- Closes a disposable silica column and lets solvent in. Heights are from the barrel's rim, up positive.
- Barrel: outside thread 46 x 3 mm from 0 to -14.5; mouth 39 mm wide down to -11, with ribs in it that leave 30 mm free; below that a 28 mm bore, which must be sealed.
- A porous disc in the bore has its top at -18.5 and must be held down at its edge.
- A loose flow spreader, 18.45 mm long, stands on the disc inside the cap: 20.3 mm across at the foot, 19.8 at the top.
- Inlet on top: female Luer lock to ISO 80369-7, for syringes and for a line with a lock collar.
- Pressure: 20 bar, which lifts the cap with 1,230 N.
- Water, alcohols, heptane, ethyl acetate. Closed by gloved hand, used once.
- Quantity: 800 a year go out with new machines, one on each; every further run uses up another.

A throw-away part with a thread, a seal seat and a Luer is a moulding. Polypropylene suits the solvents for one run.

The skirt screws down until the barrel's rim meets the 3.5 mm roof. That sets the depth, so a sleeve inside ends at -18.5 and presses on the disc's edge. Near its end the sleeve steps in and leaves 2.35 mm to the bore. A 3 mm O-ring there is squeezed by 22%. The sleeve is hollow, with 0.2 mm around the spreader.

The 1,230 N would bow a flat roof, so twelve ribs, up to 15 mm high, tie the hub to the skirt. They are 2.2 mm thick, thinner than the roof, to limit sink marks. Twelve lobes on the skirt give gloves a grip.

The Luer mouth stands 11 mm above the ribs, so a lock collar turns freely on the two lugs, 7.78 mm across.

The part in CadQuery (millimetres):

```python
"""Small column cap. z = 0 is the skirt's lower edge; the barrel's rim, when closed, is at z = 15.5."""

import cadquery as cq

SMALL = dict(r=18.5, thread=46, skirt=19, dome=15, rib=2.2)
PLUG_END = -3
GLAND = 2.35
BARREL_WALL = 4.5
COLUMN_WALL = 3.5
LUER_RISE = 26
LUER_MOUTH = 4.31
LUER_TAPER = 0.06
LUER_HUB = 6.7
LUG_D = 7.78
LUG_T = 1.1


def spin(points):
    """An outline of (r, z), revolved about z."""
    return cq.Workplane("XZ").placeSketch(outline(points)).revolve(360, (0, 0, 0), (0, 1, 0))


def outline(points):
    corners = [p[:2] for p in points]
    sketch = cq.Sketch().polygon(corners + corners[:1])
    for u, v, r in (p for p in points if len(p) == 3):
        sketch = sketch.reset().vertices(cq.selectors.NearestToPointSelector((u, v, 0))).fillet(r)
    return sketch.reset()


def luer_lugs(top):
    plane = cq.Workplane("XY", origin=(0, 0, top))
    ring = plane.circle(LUG_D / 2).circle(3).extrude(-LUG_T)
    return ring.intersect(plane.rect(3.3, LUG_D + 1).extrude(-LUG_T))


def make_column_cap(r, thread, skirt, dome, rib):
    w, outer, top, bore = COLUMN_WALL, thread / 2, skirt + LUER_RISE, r - BARREL_WALL
    fin = (
        cq.Workplane("XY", origin=(outer / 2 + 2.8, 0, skirt - 0.5))
        .rect(outer, rib)
        .extrude(dome + 1.5, taper=1)
        .intersect(
            cq.Workplane("XZ", origin=(0, 0, skirt - 0.5))
            .ellipse(outer + 1.5, dome + 0.5)
            .extrude(2, both=True)
        )
    )
    lobe = (
        cq.Workplane("XY", origin=(outer + w - 0.4, 0, 0))
        .placeSketch(cq.Sketch().rect(3, 6).vertices().fillet(1.4).reset())
        .extrude(skirt - 1.5, taper=0.6)
    )
    part = spin([
        (outer, 0), (outer + w + 0.2, 0), (outer + w, skirt, 1), (4.15, skirt), (3.95, top - 6), (LUER_HUB / 2, top - 6),
        (LUER_HUB / 2 - 0.06, top), (LUER_MOUTH / 2, top), ((LUER_MOUTH - LUER_TAPER * 8) / 2, top - 8), (1.4, top - 8), (1.7, skirt - w),
        # a plug carries the O-ring in the barrel's bore and holds the upper frit down
        (bore - 3.9, skirt - w), (bore - 3.65, PLUG_END), (bore - GLAND - 0.05, PLUG_END), (bore - GLAND, 1.5), (bore - 0.2, 1.5), (bore, skirt - w),
        (outer, skirt - w, 1),
    ])
    part = part.union(luer_lugs(top))
    for i in range(12):
        for body in (fin, lobe):
            part = part.union(body.rotate((0, 0, 0), (0, 0, 1), 30 * i))
    return part


result = make_column_cap(**SMALL)
```
